The open-topped body of a single-use cell culture flask, 3 million a year. Millimetres; heights from the bench with the flask lying flat, lengths from its rearmost plane.
- Clear, flat growth floor, 25 cm² within 5%, cells at most 3 above the bench; takes a 50 N pinch.
- Polystyrene cover: lands at height 28.5. Its outline is 49 wide up to length 45.5, then narrows to 25 at 75. A 60° welding ridge, 0.8 wide and 0.6 high, runs 1 inside the edge; locating ribs start 2 inside.
- Polystyrene neck, moulded on afterwards: axis leaves the front at height 16.9, length 74.1, rising 13°. Outside 20, bore 17. Its plug is 19.4 across, centred 0.3 lower, narrowing inward 15° a side.
- 7.5 mL stays 2 below the bore.
- Stacks inside a 0.5 high rim, 0.8 wide, on the next cover's edge.
- Also stands on its rear, showing 5 to 40 mL within 5%.

Neck and cover are polystyrene, so the tray is too: it fuses with both, and it is clear. It is injection moulded, open at the top, with 1° of draft.

The walls are 1.2 mm and the floor 1.5 mm, since the floor takes the pinch. Feet 0.7 mm high put the cells at 2.2 mm. Their outer faces stand 1.2 mm inside the outline, which leaves 0.4 mm of play in the next cover's rim.

A 35° ramp, steeper at its end, meets the bore 5.7 mm above the floor; 7.5 mL is only 2.8 mm deep.

A flange widens the rim to 1.9 mm, room for a weld groove 1 mm wide and 0.25 mm deep. The 0.6 mm ridge must then melt by 0.35 mm to close.

The drafted rear wall would let the upright tray lean about 2.5°, so two runners come out level with the flange. The scale ends 36 mm up, below the shoulders, so equal volumes take equal heights.

The part in CadQuery (millimetres):

```python
"""Tray."""

from math import cos, radians, sin, tan
import cadquery as cq

WIDTH, LENGTH, HEIGHT = 49, 75, 30.5
SHOULDER_Y, FRONT_WIDTH, CORNER_R = 45.5, 25, 1.5
WALL, DRAFT, INSIDE_R = 1.2, 1, 0.6
PANEL = 1.5  # floor, ramp and cover, which bear a hand's pinch
FLANGE_OUT, FLANGE_T = 0.7, 0.8
FOOT_H, FOOT_W = 0.7, 0.9
SIDE_GAPS, REAR_GAP, FRONT_GAP = [(14.5, 31.5), (51, 63.5)], 22, 10.5  # between the feet: air passes under a stacked flask
RAMP_Y, RAMP_ANGLE = 66.5, 35
SILL_ANGLE = 55  # the ramp's top end rises into the bore without a step
RUNNER_X, RUNNER_W = 19.5, 1.2
RIDGE_Y, RIDGE_W, RIDGE_H, RIDGE_LEAN = 73, 0.8, 0.3, 4
TICK_W, TICK_DEPTH, TICK_FROM_RIM = 0.4, 0.2, 3.2
TICKS = {4: (5, 15, 25, 35), 5.5: (10, 20, 30, 40), 10.5: (7.5, 12.5)}  # length of the line: mL
NECK_Z, CANT, NECK_L, NECK_D = 16.9, 13, 20.8, 20
PORT_D, PORT_DROP, PORT_TAPER = 19.4, 0.3, 15
BORE_DRAFT = 0.5
SEAT_TAPER, SEAT_PAST = 7, 0.6  # the cone in the bore on which the cap's lip seals, and how far it runs past the lip's edge
STACK_H = 0.5
RIB_DRAFT = 5
SEAM_IN, GROOVE_W, GROOVE_DEPTH = 1, 1, 0.25  # weld groove
CAP_H = 16.5
ROOF = 1.2
RING_DEPTH = 3
FOLD_T = 0.8
LIP_D = 17.7
LIP_L = 3.5
LIP_LEAD = 0.3
LIP_TIGHT = 0.25  # the lip's edge is this much larger than its seat in the bore, and presses on it with about 100 N
BEAD_H = 0.2
LEAN = tan(radians(DRAFT))
RIM_Z = HEIGHT - STACK_H - PANEL
FLOOR_Z = FOOT_H + PANEL
FRONT = cq.Plane((0, LENGTH - FLANGE_OUT - LEAN * (RIM_Z - NECK_Z), NECK_Z), (1, 0, 0), (0, 1, -LEAN))
NECK = cq.Plane(FRONT.origin, (1, 0, 0), (0, cos(radians(CANT)), sin(radians(CANT))))
ROOF_Z = CAP_H - ROOF
STOP_Z = ROOF_Z - BEAD_H
FOLD_Z = CAP_H - RING_DEPTH - FOLD_T
LIP_Z = FOLD_Z - LIP_L
SEAT_SLOPE = tan(radians(SEAT_TAPER))
SEAL_Z = NECK_L - STOP_Z + LIP_Z + LIP_LEAD  # along the neck, where the lip's edge seals
THROAT_R = (LIP_D - LIP_TIGHT) / 2 - SEAT_PAST * SEAT_SLOPE
ROOT_BORE_R = THROAT_R - (SEAL_Z + NECK_D / 4) * tan(radians(BORE_DRAFT))


def sill():
    """The bore's lowest point, on the inside of the front wall."""
    start = NECK.toWorldCoords((0, ROOT_BORE_R, 0))
    run = (FRONT.toLocalCoords(start).z + WALL) / NECK.zDir.dot(FRONT.zDir)
    return start - NECK.zDir * run


def outline(inset, z, radius=CORNER_R):
    """The six-sided plan of the body at height z, set in from the flange's edge."""
    side = [(WIDTH / 2, 0), (WIDTH / 2, SHOULDER_Y), (FRONT_WIDTH / 2, LENGTH)]
    points = side + [(-x, y) for x, y in reversed(side)]
    plan = cq.Wire.makePolygon([cq.Vector(x, y, z) for x, y in points], close=True)
    if inset:
        plan = plan.offset2D(-inset, "intersection")[0]
    plan = plan.fillet2D(radius, plan.Vertices())
    return cq.Workplane("XY", origin=(0, 0, z)).newObject([plan]).toPending()


def bead(inset, width, z, height, taper):
    """A rib that runs all round the plan and narrows as it leaves z."""
    slope = abs(height) * tan(radians(taper))
    inner = outline(inset + width - slope, z + height, INSIDE_R + slope).extrude(-height, taper=taper)
    return outline(inset, z).extrude(height, taper=taper).cut(inner)


def under_floor(lift):
    """All that lies below the underside of floor and ramp, lifted by so much."""
    z, start = FOOT_H + lift, RAMP_Y - lift * tan(radians(RAMP_ANGLE / 2))
    return (
        cq.Workplane("YZ")
        .polyline([(0, -WALL), (LENGTH, -WALL), (LENGTH, z + (LENGTH - start) * tan(radians(RAMP_ANGLE))), (start, z), (0, z)])
        .close()
        .extrude(WIDTH / 2, both=True)
    )


def chamber():
    """The room for the culture."""
    below_sill = (
        cq.Workplane("XY", origin=sill().toTuple())
        .transformed(rotate=(SILL_ANGLE, 0, 0))
        .rect(WIDTH, LENGTH)
        .extrude(-HEIGHT)
    )
    return (
        outline(FLANGE_OUT + WALL, RIM_Z, 2 * INSIDE_R)
        .extrude(-RIM_Z, taper=DRAFT)
        .cut(under_floor(PANEL))
        .cut(below_sill)
        .edges()
        .filter(lambda edge: edge.BoundingBox().zmax < NECK_Z)
        .fillet(INSIDE_R)
    )


def port():
    """The tapered hole through the front wall, which the neck's root lines."""
    return cq.Workplane(FRONT).center(0, PORT_DROP).circle(PORT_D / 2).extrude(-2 * WALL, taper=PORT_TAPER)


def level(ml):
    """The height of so many mL in the upright flask."""
    depth = RIM_Z - FLOOR_Z
    inset = FLANGE_OUT + WALL + LEAN * depth / 2
    return inset + 1000 * ml / ((WIDTH - 2 * inset) * depth)


# Walls and weld flange
tray = outline(FLANGE_OUT, RIM_Z).extrude(-RIM_Z, taper=DRAFT)
tray = tray.union(outline(0, RIM_Z).extrude(-FLANGE_T))

# The walls run on below the floor as feet, and below the ramp as a skirt
hollow = outline(FLANGE_OUT + LEAN * RIM_Z + FOOT_W, 0, INSIDE_R).extrude(NECK_Z, taper=DRAFT)
tray = tray.cut(hollow.intersect(under_floor(0)))
gaps = cq.Workplane("XY").rect(REAR_GAP, LENGTH / 4).moveTo(0, LENGTH).rect(FRONT_GAP, LENGTH / 4)
for start, end in SIDE_GAPS:
    gaps = gaps.moveTo(0, (start + end) / 2).rect(WIDTH, end - start)
tray = tray.cut(gaps.extrude(FOOT_H))

# Runners level with the flange, on which the flask stands upright
runners = (
    cq.Workplane("XY", origin=(0, 0, FOOT_H))
    .pushPoints([(-RUNNER_X, 0), (RUNNER_X, 0)])
    .box(RUNNER_W, FLANGE_OUT + WALL, RIM_Z - FLANGE_T - FOOT_H, centered=(True, False, False))
)
tray = tray.union(runners)

# A low ridge on each shoulder
slab = (
    cq.Workplane("XY", origin=(0, RIDGE_Y, NECK_Z))
    .transformed(rotate=(RIDGE_LEAN, 0, 0))
    .box(WIDTH, RIDGE_W, 2 * HEIGHT)
)
tray = tray.union(outline(FLANGE_OUT - RIDGE_H, RIM_Z).extrude(NECK_Z - RIM_Z, taper=DRAFT).intersect(slab))

# Inside, port for the neck, and weld groove
tray = tray.cut(chamber()).cut(port())
tray = tray.cut(bead(SEAM_IN - GROOVE_W / 2, GROOVE_W, RIM_Z, -GROOVE_DEPTH, RIB_DRAFT))

# Graduation on both side walls
ticks = cq.Workplane(cq.Plane((WIDTH / 2 - FLANGE_OUT, 0, RIM_Z), (0, 1, 0), (1, 0, -LEAN)))
for length, volumes in TICKS.items():
    ticks = ticks.pushPoints([(level(ml), -TICK_FROM_RIM - length / 2) for ml in volumes]).rect(TICK_W, length)
ticks = ticks.extrude(-TICK_DEPTH)
tray = tray.cut(ticks).cut(ticks.mirror("YZ"))

result = tray
```
